Solvent vapour in a rotary evaporator's sloping condenser must turn to liquid on a water-cooled coil, which takes up to 1,000 W, the most that the heating bath can supply. The borosilicate jacket is 77.6 mm across inside; two glass stubs of 7 mm outside and 5 mm bore start in mid-wall, 39.9 mm from the axis, and run 9 mm inward in one plane, 83 degrees apart, slanting 44.6 and 23.6 degrees from the radius, and from that plane upward three 4 mm glass rods reach in to a radius of 31.5 mm at 187 to 194 mm, with the vacuum outlet at 201 mm. A 6 mm feed tube runs along the axis; cooling water comes at up to 1 bar with vacuum outside, the assembly meets acetone and ethanol and is autoclaved at 121 °C, and 1,000 coils a year are needed.

Both water connections are at the lower end, so the coil has to go up and come back. I wind it as two helices, one inside the other, from a single borosilicate tube. It is fused to the jacket, and the same glass expands equally in the autoclave.

The slanted stubs are tangents to circles of 28 and 16 mm radius, so these are the two winding radii and the water enters without a kink. The outer helix clears the jacket by 7 mm, the two lie 5 mm apart, and a 25 mm core stays free for the feed tube. Two places need more care. The return bend at the top swings out beyond the outer helix. With a straight of 11.2 mm on each side it would reach a radius of 38.2 mm and clear the jacket by only 0.6 mm, less than bent glass varies; the straights are therefore 5.6 mm long, which leaves 5 mm. The water outlet passes under the first outer turn, and an even pitch of 13 mm would leave only 0.9 mm between them. So the first turn rises 16.3 mm, which lifts it by 2 mm there and leaves 2.9 mm. The other fourteen rise 12.8 mm each, and the last still meets the glass rods within 0.2 mm.

Fifteen turns at a mean pitch of 13 mm fill 195 mm, short of the vacuum outlet, so vapour passes the whole coil first. The gaps between turns, about 6 mm, let vapour in and condensate drip out.

About 4.3 m of 7 mm tube gives π x 7 x 4,300 = 950 cm². At 1,000 W the 1 mm wall costs about 11 K, and a thicker one would cost more. Water and vacuum together stress it with only 0.2 x 5 / 2 = 0.5 MPa.

The part in build123d (millimetres):

```python
"""Condenser coil. z runs along the condenser's axis; the stubs' plane is at z = -168 and the upper end lies toward -z."""

from math import asin, degrees, hypot, sqrt
from build123d import *

CUT = Mode.SUBTRACT
GLASS_WALL = 2.2
JACKET_R = 41
COIL_Z, COIL_TURNS, COIL_PITCH, COIL_RADII, COIL_D, COIL_WALL, COIL_STUB = -168, 15, 13, (28, 16), 7, 1, 9
COIL_FIRST = 16.3  # pitch of the first outer turn, which passes over the water outlet; COIL_PITCH is the mean
PORTS = [(135, COIL_Z), (52, COIL_Z), (92, -369)]  # coolant in, coolant out, vacuum: angle and z


def radial(angle, r, z):
    """A place at radius r whose z axis points outward."""
    return Rot(0, 0, angle) * Pos(r, 0, z) * Rot(0, 90, 0)


def at(place, x=0, y=0, z=0):
    return [round(v, 3) for v in (place * Pos(x, y, z)).position]


def coil_lead(port):
    """A coil end leaves its helix along the tangent and meets the jacket under a port: the place there (z points back along the tangent), its distance and angle from the helix."""
    wall, r = JACKET_R - GLASS_WALL / 2, COIL_RADII[port]
    slant = degrees(asin(r / wall))
    return Rot(0, 0, PORTS[port][0]) * Pos(wall, 0, COIL_Z) * radial(180 + (-slant, slant)[port], 0, 0), sqrt(wall**2 - r**2), 90 - slant


def coil_path():
    """Start and moves of the double coil. A move is a straight length, or (angle, radius, pitch)."""
    (outer, inner), straight = COIL_RADII, 0.8 * COIL_D  # short, to keep the return bend off the jacket
    rest = (COIL_TURNS * COIL_PITCH - COIL_FIRST) / (COIL_TURNS - 1)
    (entry, first, a), (_, last, b) = coil_lead(0), coil_lead(1)
    back = 360 * (COIL_TURNS - 1) + (PORTS[1][0] - PORTS[0][0] - a - b - 180) % 360
    start = Pos(at(entry, z=COIL_STUB)) * Rot(0, 0, PORTS[0][0] + a)
    return start, [first - COIL_STUB, (360, outer, -COIL_FIRST), (360 * (COIL_TURNS - 1), outer, -rest), straight, (180, (outer + inner) / 2, 0), straight,
                   (back, inner, COIL_TURNS * COIL_PITCH * 360 / back), last - COIL_STUB]


here, moves = coil_path()
with BuildSketch(Plane.XZ) as bore:
    Circle(COIL_D / 2)
    Circle(COIL_D / 2 - COIL_WALL, mode=CUT)
lengths = []
for move in moves:
    if isinstance(move, tuple):
        angle, r, pitch = move
        count = int(angle // 360) + 1
        angle, centre = angle / count, Pos(-r, 0)
        step = centre * Rot(0, 0, angle) * centre.inverse() * Pos(0, 0, pitch * angle / 360)
        if pitch:
            turn = Helix(abs(pitch), abs(pitch) * angle / 360, r, lefthand=pitch < 0)
            length = sweep(bore.sketch, centre * Rot(180 * (pitch < 0), 0, 0) * turn, is_frenet=True)
        else:
            length = revolve(bore.sketch, Axis(centre.position, (0, 0, 1)), angle)
    else:
        count, step, length = 1, Pos(0, move), extrude(bore.sketch, -move)
    for _ in range(count):
        lengths.append(here * length)
        here *= step
ends = [max(lengths[i].faces().filter_by(GeomType.PLANE), key=lambda f: hypot(f.center().X, f.center().Y)) for i in (0, -1)]

result = Solid(Shell([f for length in lengths for f in length.faces().filter_by(GeomType.PLANE, reverse=True)] + ends)).fix()
```
